This body turns on the base of a robot arm of 125 kg payload and carries its shoulder; sizes are from the upright axis and the J1 reducer's output face, which has a 380 mm spigot and twelve M16 threads on a 330 mm circle: counted anticlockwise from straight ahead, seen from above, eleven stand 18° apart from 45° to 225°, and one at 315°. It holds the J1 motor 170 mm to the right, flange 135 up, whose pinion meets a 275 mm gear round the axis, and a 100 mm cable pipe in the middle. The J2 reducer (330 mm spigot, twenty M12 on 368) sits 312 forward and 335 up, facing left, its face 55 to the left, with its motor behind it. Each motor has a 114.3 mm pilot and four M12 screws on a 200 mm circle. A spring balancer, 300 mm wide, swings on 40 mm pins 270 behind and 335 up, centred 177 to the left, and pulls with 27 kN. J1 peaks at 9.7 kN m and J2 at 11; overrun stops put 73 kN on the shoulder, 262 mm from J2. Build 200 a year.

Reducer, two motors and balancer must keep their places under load, so one casting carries them all. Ductile iron stands the stops' blows better than grey iron, and sand casting suits 200 a year. Cores shape the shoulder and the posts; the seats are milled from four sides.

The deck is 63 mm thick over the reducer, with the M16 heads sunk 18 mm. Twelve screws at 110 kN hold 12 × 110 × 0.15 × 0.165 = 33 kN m by friction, over three times J1's peak.

The shoulder is a drum, 428 mm across at its face, on a pedestal pocketed to a 26 mm web. Its motor seat lies 155 mm behind the reducer's, on the same axis. Two buttresses on the drum carry the stops' seats.

Two posts hold the balancer's pins, one on each side of it. Each joins a side web and a back web, 28 mm thick, into an angle that resists both pull and sway.

The part in FreeCAD (millimetres):

```python
"""Turret. x points forward, y left, and z up from the base's underside: the J1 reducer's output face lies at z = 335."""

import math
import FreeCAD as App
import Part
from FreeCAD import Vector

PITCH = {6: 1, 8: 1.25, 10: 1.5, 12: 1.75}
CLEARANCE = {16: 17.5}
COUNTERBORE = {16: 26}
DRILL_POINT = 140
STOCK = 3  # left on castings for machining
DRAFT = 2
EDGE_BREAK = 0.5  # chamfer of the cut edges that a hand meets
LEAD_IN = 0.8

O, X, Y, Z = Vector(0, 0, 0), Vector(1, 0, 0), Vector(0, 1, 0), Vector(0, 0, 1)


def polar(radius, angle):
    return radius * math.cos(math.radians(angle)), radius * math.sin(math.radians(angle))


def ring(d, count, first=0.0):
    return [polar(d / 2, first + 360 * k / count) for k in range(count)]


def grid(xs, ys):
    return [(x, y) for x in xs for y in ys]


def facing(at, z, x):
    return App.Placement(Vector(*at), App.Rotation(x, z.cross(x), z, "ZXY"))


def pos(x, y, z=0):
    return App.Placement(Vector(x, y, z), App.Rotation())


def turn(axis, angle):
    return App.Placement(O, App.Rotation(axis, angle))


def level(z):
    return pos(0, 0, z)


OVER = turn(X, 180)
XZ, YZ = facing((0, 0, 0), -Y, X), facing((0, 0, 0), X, Y)


def spots(face, points):
    return [face * pos(x, y) for x, y in points]


# Bolts are (thread, length, thickness that they clamp to the joint's face, places on that face).
# Like holes are (mouths, diameter, depth, pitch, through, counterbore); each mouth's z points out of the metal.


def tapped(face, bolts, through=0):
    """Threads under a joint's face, blind or through a wall of that thickness."""
    d, length, grip, points = bolts
    depth = through or math.ceil(length - grip + 1.5 * PITCH[d])
    return spots(face, points), d, depth, PITCH[d], bool(through), None


def cleared(face, bolts, thick):
    """Clearance holes above a joint's face, counterbored where the piece is thicker than the grip."""
    d, length, grip, points = bolts
    sink = (COUNTERBORE[d], thick - grip) if thick > grip else None
    return spots(face * level(thick), points), CLEARANCE[d], thick, 0, True, sink


def greased(mouths, wall):
    """M10 x 1 ports for DIN 71412 nipples and for screw plugs."""
    return mouths, 10, wall, 1, True, None


J2_OUT = 312
J2_UP = 670
J2_POSE = -55
RANGES = {"J2": (-60 - J2_POSE, 76 - J2_POSE)}
SERVO_PILOT, SERVO_BOLTS = 114.3, (12, 35, 18, ring(200, 4, 45))
CLIP_BOLT = (6, 12, 3, [(0, 0)])
J1_CARRIER = (380, -15, 120)
J1_CARRIER_BOLTS = (16, 70, 45, [polar(165, a) for a in (*range(45, 226, 18), 315)])
J2_SPIGOT, J2_CASE_BOLTS = 330, (12, 40, 17, ring(368, 20, 9))
BASE_H = 215
TURRET_Z, TURRET_SEAT, TURRET_DECK, TURRET_WING, TURRET_D = 330, BASE_H + J1_CARRIER[2], 398, 430, 500
DECK_OUTLINE = [(-255, 240), (-255, -115, 20), (-120, -215), (110, 0), (110, 240)]
WING_OUTLINE = [(-255, 195, 12), (116, 195, 12), (116, 405, 12), (-255, 405, 12)]
WING_POCKET, WING_ROOF = [(-235, 262, 15), (96, 262, 15), (96, 390, 15), (-235, 390, 15)], 412
FORK_TAB, FORK_TAB_Z = [(-150, -170), (-130, -335, 15), (-30, -335, 15), (-30, -170)], (385, 420)
J1_MOTOR_Y, J1_MOTOR_Z, J1_PAD = -170, 470, 190
GEAR_ROOM, PINION_ROOM, PIPE_HOLE = (288, 376), (106, 343), 94
TRUNNION_X, BALANCER_Y, POST_GAP, POST_BOSS = -270, 177, 153, (110, 80)
TURRET_SIDE = BALANCER_Y + POST_GAP + POST_BOSS[1]
WING_PAD, WING_PAD_H = [(-45, 396), (45, 396), (45, TURRET_SIDE, 5), (-45, TURRET_SIDE, 5)], 40
SIDE_PADS = [(64, 50, 6, -122, -425), (30, 24, 6, -204, -517)]
POST_BACK_X, LEFT_POST_Y, RIGHT_POST_Y = -250, 397, 17
LEFT_POST_SIDE = [(-244, 420), (-85, 420), (-224, 680), (-244, 680)]
RIGHT_POST_SIDE = [(-244, 385), (-184, 385), (-224, 680), (-244, 680)]
LEFT_POST_BACK = [(222, 420), (399, 420), (399, 670), (334, 670), (334, 585, 40)]
RIGHT_POST_BACK = [(-108, 378), (50, 378), (20, 500, 40), (20, 670), (-50, 670), (-50, 585, 40)]
POST_WEB = 28
J2_FACE_Y, J2_MOTOR_DEPTH = 55, 155
J2_SEAT = facing((J2_OUT, J2_FACE_Y, J2_UP), Y, X)
J2_MOTOR_SEAT = J2_SEAT * level(-J2_MOTOR_DEPTH) * OVER
J1_MOTOR_SEAT = pos(0, J1_MOTOR_Y, J1_MOTOR_Z)
SHOULDER_DRUM = [(284, -J2_MOTOR_DEPTH - STOCK), (292, -130, 8), (356, -122, 12), (358, -88, 6), (424, -80, 10), (428, STOCK)]
SHOULDER_PORT = facing((J2_OUT, J2_FACE_Y - 101, J2_UP + 179), Z, X)
SHOULDER_RIB, SHOULDER_RIB_T, SHOULDER_RIBS = [(128, -152), (152, -152, 10), (204, -92, 10), (204, -70), (128, -70)], 22, (-20, -65, -115, -160)
SHOULDER_ROOM = [(106, -190), (106, -124), (250, -124), (322, -95), (322, 30)]
PEDESTAL, PEDESTAL_Y = [(100, TURRET_Z), (262, TURRET_Z), (430, 560), (146, 648), (100, 420, 60)], (-75, 50)
PEDESTAL_POCKET, PEDESTAL_WEB = [(126, 404, 12), (284, 404, 12), (380, 540), (165, 600)], 26
STOP_PIN_D = 54
STOP_SPARE = 1
CRUSH_LENGTHS = {"J2": 94}
CRUSH_BOLT = (8, 16, 5, [(0, 0)])
STOP_PIN_R, STOP_PIN_ANGLE = 262, 40
STOP_LUG_X, STOP_LUG_T, STOP_LUG_Y = 92, 54, 27
STOP_LUG = [(STOP_LUG_X + x, *rest) for x, *rest in ((-30, 160), (-30, 192), (0, 192, 14), (0, 291, 4), (15, 291, 8), (75, 180, 60), (116, 20))]
J2_STOP_LEAD = STOP_SPARE + math.degrees(math.asin((CRUSH_LENGTHS["J2"] + STOP_PIN_D / 2 - STOP_LUG_X) / STOP_PIN_R))
STOP_LUGS = [pos(J2_OUT, STOP_LUG_Y, J2_UP) * turn(Y, J2_POSE + STOP_PIN_ANGLE + end + side * J2_STOP_LEAD) * facing((0, 0, 0), Y * -side, X * side)
             for end, side in zip(RANGES["J2"], (-1, 1))]
J2_STOP_SEATS = [lug * facing((STOP_LUG_X, STOP_PIN_R, 0), -X, Y) for lug in STOP_LUGS]
PIN_BOLTS = (6, 16, 3.5, ring(62, 4, 45))
PIN_D = 40
TRUNNION_FACES = [facing((TRUNNION_X, BALANCER_Y + side * (POST_GAP + POST_BOSS[1]), J2_UP), Y * side, X) for side in (1, -1)]
PIPE_SEAT = TURRET_DECK - 3
PIPE_BOLTS = (6, 16, 6, ring(116, 4, 45))
GUIDE_BOLTS = (8, 20, 4, grid((44, 76), [365]))
TURRET_CLIP = pos(75, 335, TURRET_WING) * turn(Z, 180)
TURRET_PORTS = spots(level(TURRET_DECK), [polar(112, 100), polar(112, 200)])
TURRET_CLAMPS = [(spots(facing((0, PEDESTAL_Y[1], 0), Y, X), [(150, -432), (240, -426)]), 10, PEDESTAL_WEB, PITCH[10], True, None),
                 ([facing((-170, LEFT_POST_Y, 490), Y, X)], 10, POST_WEB, PITCH[10], True, None),
                 ([pos(-80, -305, FORK_TAB_Z[1])], 10, FORK_TAB_Z[1] - FORK_TAB_Z[0], PITCH[10], True, None),
                 tapped(level(TURRET_WING), GUIDE_BOLTS, TURRET_WING - WING_ROOF), tapped(TURRET_CLIP, CLIP_BOLT, TURRET_WING - WING_ROOF),
                 greased(TURRET_PORTS, TURRET_DECK - GEAR_ROOM[1])]
TURRET_JIG_HOLES = [greased([SHOULDER_PORT], 36),
                    ([facing((WING_OUTLINE[0][0], 220, z), -X, Y) for z in (351, 393)], 12, 26, PITCH[12], False, None),
                    *(tapped(seat, CRUSH_BOLT) for seat in J2_STOP_SEATS)]
# mouth, diameter, depth, and whether it is a seat that fits
TURRET_BORES = [(level(TURRET_Z) * OVER, J1_CARRIER[0], TURRET_SEAT - TURRET_Z, True),
                (J1_MOTOR_SEAT, SERVO_PILOT, 12, True),
                (level(TURRET_DECK), 131, 3, False), (level(PIPE_SEAT), 100.1, 20, True),
                (J2_SEAT * level(STOCK), 430, STOCK, False), (J2_SEAT, J2_SPIGOT, 92, True),
                (J2_MOTOR_SEAT * level(STOCK), 290, STOCK, False), (J2_MOTOR_SEAT, SERVO_PILOT, 12, True)]
TURRET_RIMS = [(J2_SEAT, SHOULDER_DRUM[-1][0]), (J2_MOTOR_SEAT, SHOULDER_DRUM[0][0] + 1)]
TURRET_HOLES = [cleared(level(TURRET_SEAT), J1_CARRIER_BOLTS, TURRET_DECK - TURRET_SEAT), tapped(J1_MOTOR_SEAT, SERVO_BOLTS),
                tapped(level(PIPE_SEAT), PIPE_BOLTS), tapped(J2_SEAT, J2_CASE_BOLTS), tapped(J2_MOTOR_SEAT, SERVO_BOLTS)]
TRUNNION_HOLES = [(TRUNNION_FACES, PIN_D, POST_BOSS[1], 0, True, None), *(tapped(face, PIN_BOLTS) for face in TRUNNION_FACES)]


def bend(corners, k):
    """A corner's place, the directions to its neighbours, and half the angle between them."""
    before, here, after = (Vector(c[0], c[1], 0) for c in (corners[k - 1], corners[k], corners[(k + 1) % len(corners)]))
    back, on = (before - here).normalize(), (after - here).normalize()
    return here, back, on, back.getAngle(on) / 2


def traced(corners):
    """A closed wire of lines and arcs through corners (x, y[, radius])."""
    runs = []
    for k, corner in enumerate(corners):
        here, back, on, half = bend(corners, k)
        if len(corner) < 3:
            runs.append([here])
            continue
        reach = corner[2] / math.tan(half)
        runs.append([here + back * reach, here + (back + on).normalize() * (corner[2] / math.sin(half) - corner[2]), here + on * reach])
    edges = []
    for k, run in enumerate(runs):
        if len(run) == 3:
            edges.append(Part.Arc(*run).toShape())
        after = runs[(k + 1) % len(runs)][0]
        if (after - run[-1]).Length > 1e-6:
            edges.append(Part.makeLine(run[-1], after))
    return Part.Wire(edges)


def outline(corners):
    return Part.Face(traced(corners))


def inset(corners, distance):
    """The corners of a convex outline, moved inwards."""
    moved = []
    for k, corner in enumerate(corners):
        here, back, on, half = bend(corners, k)
        point = here + (back + on).normalize() * (distance / math.sin(half))
        moved.append((point.x, point.y, *(r - distance for r in corner[2:])))
    return moved


def placed(shape, at):
    return shape.transformed(at.toMatrix())


def revolved(corners):
    """A solid round z from corners (radius, z[, fillet])."""
    return outline(corners).rotated(O, X, 90).revolve(O, Z, 360)


def turned(chain, at):
    """A round piece from corners (diameter, z[, fillet])."""
    return placed(revolved([(0, chain[0][1]), *((d / 2, *rest) for d, *rest in chain), (0, chain[-1][1])]), at)


def hole(d, depth, pitch, through, sink):
    r = d / 2
    mouth = [(sink[0] / 2, 1), (sink[0] / 2, -sink[1]), (r, -sink[1])] if sink else [(r, 1)]
    if through:
        end = [(r, -depth - 0.5), (0, -depth - 0.5)]
    else:
        core, bottom = round(d - pitch + 0.01, 1) / 2, depth + 2 * pitch
        end = [(r, -depth), (core, -depth), (core, -bottom), (0, -bottom - core / math.tan(math.radians(DRILL_POINT / 2)))]
    return revolved([(0, 1), *mouth, *end])


def drill(part, *sets):
    """Cuts sets of holes."""
    for mouths, *sizes in sets:
        tool = hole(*sizes)
        part = part.cut([placed(tool, mouth) for mouth in mouths])
    return part


def bore(part, *cuts):
    """Cuts faces, rooms and seats; a seat has a lead-in."""
    for at, d, depth, seat in cuts:
        mouth = [(d, -LEAD_IN), (d + 2 * LEAD_IN, 0), (d + 2 * LEAD_IN, 0.5)] if seat else [(d, 0.5)]
        part = part.cut(turned([(d, -depth), *mouth], at))
    return part


def break_rims(part, *rims):
    """Chamfers round edges."""
    for face, d in rims:
        corners = [(d / 2 + out - EDGE_BREAK, z) for out, z in ((-1, 1), (2, 1), (2, -2))]
        part = part.cut(placed(revolved(corners), face))
    return part


def slab(at, corners, height, edge=0):
    """A drafted extrusion with a rounded top edge."""
    top = traced(inset(corners, height * math.tan(math.radians(DRAFT))))
    top.translate(Z * height)
    block = Part.makeLoft([traced(corners), top], True, True)
    if edge:
        block = block.makeFillet(edge, [e for e in block.Edges if e.BoundBox.ZMin > height - 0.1])
    return placed(block, at)


def web(at, corners, thickness, edge=5):
    """A wall of even thickness with rounded edges."""
    wall = outline(corners).extrude(Z * thickness)
    wall = wall.makeFillet(edge, [e for e in wall.Edges if e.BoundBox.ZLength < thickness / 2])
    return placed(wall, at)


def merged(shape):
    """Merges neighbouring faces and edges that lie on the same geometry."""
    unify = Part.ShapeUpgrade.UnifySameDomain(shape, True, True, True)
    unify.allowInternalEdges(False)
    unify.build()
    return unify.shape()


def join(casting, *features):
    for feature in features:
        casting = merged(casting.fuse(feature))
    return casting


def blend(casting, feature, radius):
    """Joins a feature to the casting and fillets the seam between them."""
    joined = join(casting, feature)
    old = Part.makeCompound(casting.Edges + feature.Edges)
    seam = []
    for edge in joined.Edges:
        middle = edge.valueAt((edge.FirstParameter + edge.LastParameter) / 2)
        if Part.Vertex(middle).distToShape(old)[0] > 1e-3:
            seam.append(edge)
    return joined.makeFillet(radius, seam)


def oblong(w, h, radius, x=0, y=0):
    return [(x + a * w / 2, y + b * h / 2, radius) for a, b in ((-1, -1), (1, -1), (1, 1), (-1, 1))]


def turret_casting():
    floor = level(TURRET_Z)
    deck_h = TURRET_DECK - TURRET_Z
    turret = web(XZ * level(-PEDESTAL_Y[1]), PEDESTAL, PEDESTAL_Y[1] - PEDESTAL_Y[0], 8)
    turret = turret.cut(placed(outline(PEDESTAL_POCKET).extrude(Z * 120), XZ * level(PEDESTAL_WEB - PEDESTAL_Y[1])))
    turret = join(turret,
                  turned([(TURRET_D, 0), (TURRET_D - 2 * deck_h * math.tan(math.radians(DRAFT)), deck_h, 8)], floor),
                  slab(floor, DECK_OUTLINE, deck_h, 8),
                  slab(floor, WING_OUTLINE, TURRET_WING - TURRET_Z, 2))
    turret = blend(turret, slab(floor, oblong(J1_PAD, J1_PAD, 18, 0, J1_MOTOR_Y), J1_MOTOR_Z + STOCK - TURRET_Z), 8)
    turret = blend(turret, web(level(FORK_TAB_Z[0]), FORK_TAB, FORK_TAB_Z[1] - FORK_TAB_Z[0]), 4)
    turret = join(turret, slab(floor, WING_PAD, WING_PAD_H, 2))
    # the balancer's two posts
    for side, back, y in ((LEFT_POST_SIDE, LEFT_POST_BACK, LEFT_POST_Y), (RIGHT_POST_SIDE, RIGHT_POST_BACK, RIGHT_POST_Y)):
        turret = join(turret, web(XZ * level(-y), side, POST_WEB), web(YZ * level(POST_BACK_X), back, POST_WEB))
    for pad in SIDE_PADS:
        turret = join(turret, slab(facing((0, LEFT_POST_Y - 2, 0), Y, X), oblong(*pad), TURRET_SIDE - LEFT_POST_Y + 2, 2))
    d, length = POST_BOSS
    for face in TRUNNION_FACES:
        turret = join(turret, turned([(d - 8, -length), (d, 4 - length), (d, -4), (d - 8, 0)], face))
    # the shoulder's drum, with its two stops and its ribs
    turret = join(turret, turned(SHOULDER_DRUM, J2_SEAT * turn(Z, 90)))
    for lug in STOP_LUGS:
        turret = join(turret, web(lug * level(-STOP_LUG_T / 2), STOP_LUG, STOP_LUG_T, 3))
    for angle in SHOULDER_RIBS:
        turret = join(turret, web(J2_SEAT * turn(Z, angle) * XZ * level(-SHOULDER_RIB_T / 2), SHOULDER_RIB, SHOULDER_RIB_T))
    turret = turret.cut(turned(SHOULDER_ROOM, J2_SEAT * turn(Z, 90)))
    turret = turret.cut(slab(floor, WING_POCKET, WING_ROOF - TURRET_Z, 8))
    turret = turret.cut(Part.makeCylinder(GEAR_ROOM[0] / 2, GEAR_ROOM[1] - TURRET_Z + 1, Vector(0, 0, TURRET_Z - 1)))
    turret = turret.cut(Part.makeCylinder(PIPE_HOLE / 2, deck_h + 2, Vector(0, 0, TURRET_Z - 1)))
    return turret.cut(Part.makeCylinder(PINION_ROOM[0] / 2, 140, Vector(0, J1_MOTOR_Y, PINION_ROOM[1])))


turret = turret_casting()
turret = turret.cut(Part.makeBox(J1_PAD, J1_PAD, 2 * STOCK, Vector(-J1_PAD / 2, J1_MOTOR_Y - J1_PAD / 2, J1_MOTOR_Z)))
turret = bore(turret, *TURRET_BORES)
turret = break_rims(turret, *TURRET_RIMS)
turret = drill(turret, *TURRET_CLAMPS, *TURRET_HOLES, *TRUNNION_HOLES, *TURRET_JIG_HOLES)

result = merged(turret)
Part.show(result)
```
